This closes the top of a tracked robot's hull and carries its electronics. The hull's 8 mm sides are 230 mm apart outside. Their top edges run level for 233 mm, and at the front drop 73 mm over 55 mm. Positions are from the middle plane and, rearward, from that front corner. M4 threads in the edges lie 111 mm out, at 55, 119 and 213 mm, and 20 and 62 mm down the slope.

A bridge bearing the camera mast has feet reaching 136 mm out, from 37 to 147 mm, with M4 screws 126 mm out at 53 and 138 mm. A push of 39 N on the head, 340 mm above the hull, tips it.

The circuit board has six M3 posts, at 0 and ±70 mm, 24 and 114 mm back. A computer (screws 86 × 58 mm, centred at -40, 183) and a radio (two screws 48 mm apart, centred at 58, 187) stand behind. Plugs need 20 mm holes at ±87, 23 and 46, 143. 50 a year.

One sheet can cover the level edges and the front slope with a single bend of 53 degrees, so there is no joint to seal at the corner. I cut it by laser from 2 mm 5052-H32, which bends to a 2 mm inside radius, and anodise it.

The bridge's feet reach past the hull, so the blank grows a wing on each side, 272 mm over both. The head's push gives 39 × 0.34 = 13.3 N m, shared by screw pairs 85 mm apart: 156 N, 78 N a screw. Where the bridge pulls up, only the edge screws hold the wing down. The rear pair has the longer lever: its nearest edge screws are 15 mm further in and 19 mm ahead, so 24.2 mm away, which bends the wing with 1890 N mm. A strip 20 mm wide has a modulus of 13.3 mm³, so it sees 142 MPa. The sheet yields at about 190 MPa, and 2 mm is enough.

The board's holes are 4.2 mm for self-clinching standoffs, so nobody has to hold a nut inside a closed hull. Edge screws get 4.5 mm holes and the bridge's screws 5 mm, which takes up the error between bent sheet and milled sides.

The model, in FreeCAD:

```python
"""Lid."""

import FreeCAD as App
import Part
from FreeCAD import Vector

SIDES = (-1, 1)
CLEAR = {3: 3.4, 4: 4.5, 5: 5.5, 6: 6.6, 8: 9.0}
SHEET, BEND_R = 2, 2  # all bent aluminium
HULL_X = 115
SIDE_T = 8
HULL_TOP = 209
HULL_TAIL_Y = 138
HULL_BROW_Y = -95
HULL_THROAT = (-150, 136)
EDGE_X = HULL_X - SIDE_T / 2  # line of the screws in the sides' edges
FLOOR_SCREW_YS = (-40, 24, 118)
BROW_SCREWS = (20, 62)
FLOOR_Z = HULL_TOP + SHEET
BOARD_Y = -26
BOARD_HOLES = tuple((x, y) for x in (-70, 0, 70) for y in (-45, 45))
COMPUTER_AT = (-40, 88)
COMPUTER_HOLES = tuple((x, y) for x in (-43, 43) for y in (-29, 29))
RADIO_AT = (58, 92)
RADIO_HOLES = ((-24, 0), (24, 0))
GROMMETS = ((-87, -72), (87, -72), (46, 48))
GROMMET_HOLE = 20
PAN_Y = -8
BRIDGE_FOOT_X = 136
BRIDGE_YS = (-50, 60)
BRIDGE_SCREW_X, BRIDGE_SCREW_YS = 126, (-42, 43)  # the bridge's screws go in from below


def facing(point, way=Vector(0, 0, 1)):
    return App.Placement(Vector(*point), App.Rotation(Vector(0, 0, 1), way))


def holes(places, d, depth):
    """Holes that run down the -Z of each place."""
    drill = Part.makeCylinder(d / 2, depth + 2, Vector(0, 0, -depth - 1))  # 1 mm over at both ends
    return [drill.transformed(place.toMatrix()) for place in places]


def patch(x0, x1, y0, y1, r, z, t):
    plate = Part.makeBox(x1 - x0, y1 - y0, t, Vector(x0, y0, z))
    return plate.makeFillet(r, [e for e in plate.Edges if e.BoundBox.ZLength > t / 2])


def bent_strip(start, corner, end, t=SHEET):
    """The section of a sheet bent down at the corner, that lies above the line through the points."""
    a = Vector(1, 0, 0).cross(corner - start).normalize()
    b = Vector(1, 0, 0).cross(end - corner).normalize()
    middle = (a + b).normalize()
    centre = corner - (a + b) * (BEND_R / (1 + a.dot(b)))
    near = [centre + way * BEND_R for way in (a, middle, b)]
    far = [centre + way * (BEND_R + t) for way in (b, middle, a)]
    start_far, end_far = start + a * t, end + b * t
    return Part.Face(Part.Wire([
        Part.LineSegment(start, near[0]).toShape(),
        Part.Arc(*near).toShape(),
        Part.LineSegment(near[2], end).toShape(),
        Part.LineSegment(end, end_far).toShape(),
        Part.LineSegment(end_far, far[0]).toShape(),
        Part.Arc(*far).toShape(),
        Part.LineSegment(far[2], start_far).toShape(),
        Part.LineSegment(start_far, start).toShape(),
    ]))


BROW = Vector(0, HULL_BROW_Y, HULL_TOP)
BROW_WAY = (Vector(0, *HULL_THROAT) - BROW).normalize()
BROW_SCREW_SPOTS = [(BROW + BROW_WAY * s, Vector(0, BROW_WAY.z, -BROW_WAY.y)) for s in BROW_SCREWS]
TOP_EDGE_SCREWS = [(Vector(0, y, HULL_TOP), Vector(0, 0, 1)) for y in FLOOR_SCREW_YS]
BRIDGE_SCREWS = [(side * BRIDGE_SCREW_X, y) for side in SIDES for y in BRIDGE_SCREW_YS]


def on_edges(spots, rise):
    """Places on both sides' edges, that far out from them."""
    return [facing(Vector(side * EDGE_X, 0, 0) + point + way * rise, way) for side in SIDES for point, way in spots]


LID_FOOT = Vector(0, *HULL_THROAT) - BROW_WAY * 2
STANDOFF_HOLE = {3: 4.2, 4: 7.1}
BOARD_POSTS = [(x, BOARD_Y + y) for x, y in BOARD_HOLES]
COMPUTER_SCREWS = [(COMPUTER_AT[0] + x, COMPUTER_AT[1] + y) for x, y in COMPUTER_HOLES]
RADIO_SCREWS = [(RADIO_AT[0] + x, RADIO_AT[1] + y) for x, y in RADIO_HOLES]


def make_lid():
    """Closes the hull and carries the boards. X points to the robot's left, Y rearward and Z up; the hull's front corner is at Y = -95, and its level edges are at Z = 209."""
    section = bent_strip(LID_FOOT, BROW, Vector(0, HULL_TAIL_Y, HULL_TOP))
    lid = section.translated(Vector(-HULL_X, 0, 0)).extrude(Vector(2 * HULL_X, 0, 0))
    wings = patch(-BRIDGE_FOOT_X, BRIDGE_FOOT_X, PAN_Y + BRIDGE_YS[0], PAN_Y + BRIDGE_YS[1], 4, HULL_TOP, SHEET)  # wings under the bridge's feet
    lid = lid.fuse(wings).removeSplitter()

    cuts = holes([facing((*p, FLOOR_Z)) for p in BRIDGE_SCREWS], 5, SHEET)
    cuts += holes(on_edges(BROW_SCREW_SPOTS + TOP_EDGE_SCREWS, SHEET), CLEAR[4], SHEET)
    cuts += holes([facing((*p, FLOOR_Z)) for p in BOARD_POSTS], STANDOFF_HOLE[3], SHEET)
    cuts += holes([facing((*p, FLOOR_Z)) for p in COMPUTER_SCREWS + RADIO_SCREWS], CLEAR[3], SHEET)
    cuts += holes([facing((*p, FLOOR_Z)) for p in GROMMETS], GROMMET_HOLE, SHEET)
    return lid.cut(cuts)


result = make_lid()
Part.show(result)
```
